A robot stand has four legs of 60 × 60 mm aluminium profile. Each needs a foot that ties it to a concrete floor, because the working arm can tip the stand.

Datum: the leg's axis, with x pointing outward.

- The leg's end is flat and has two M8 threads, 16 mm deep, at (-15, -15) and (15, 15).
- The floor takes one M12 anchor per foot. It is drilled with the leg standing, so its centre must lie at least 25 mm outside the leg's face.
- The anchor may have to hold the leg down with 500 N.
- The foot must lie flat on the floor and reach no more than 110 mm from the leg's axis.
- The floor is sometimes wet.
- 4,000 a year.

A flat plate does the whole job, so it is laser cut from S235, countersunk and zinc plated against the wet floor. It is 110 × 60 mm, flush with the leg on three sides and 50 mm proud on the fourth. There a 13 mm hole takes the anchor, 28 mm from the leg's face and 22 mm from the plate's end.

The floor side must stay flat, so the two M8 screws are countersunk from below. Their 18 mm sinks go 4.5 mm deep. The 8 mm thickness leaves 3.5 mm of straight hole under each head.

Bending is worst at the outer screw, 43 mm from the anchor: 500 N × 43 mm = 21.5 Nm. Counting the section there as only 42 mm wide, 21,500 / (42 × 8² / 6) gives 48 MPa, far below the steel's 235 MPa.

CAD program (FreeCAD, mm):

```python
"""Foot plate."""

import FreeCAD as App
import Part
from FreeCAD import Vector

FOOT = (110, 60, 8)
PROFILE = 60
SLOT_PITCH = 30
CLEAR = {2: 2.4, 3: 3.4, 4: 4.5, 6: 6.6, 8: 9, 10: 11}


def countersunk(at, d, depth, sink):
    sink_depth = (sink - d) / 2
    head = Part.makeCone(sink / 2, d / 2, sink_depth, at)
    shank = Part.makeCylinder(d / 2, depth - sink_depth, at + Vector(0, 0, sink_depth))
    return head.fuse(shank)


PROFILE_BORES = [(x, y) for x in (-SLOT_PITCH / 2, SLOT_PITCH / 2) for y in (-SLOT_PITCH / 2, SLOT_PITCH / 2)]
FOOT_SCREWS = [PROFILE_BORES[0], PROFILE_BORES[3]]

plate = Part.makeBox(*FOOT, Vector(-PROFILE / 2, -FOOT[1] / 2, 0))
corners = [e for e in plate.Edges if e.BoundBox.ZLength > FOOT[2] / 2]
plate = plate.makeFillet(4, corners)

# for a floor anchor
plate = plate.cut(Part.makeCylinder(6.5, FOOT[2] + 2, Vector(FOOT[0] - PROFILE / 2 - 22, 0, -1)))

for x, y in FOOT_SCREWS:
    plate = plate.cut(countersunk(Vector(x, y, 0), CLEAR[8], FOOT[2] + 1, sink=18))

result = plate.removeSplitter()
Part.show(result)
```
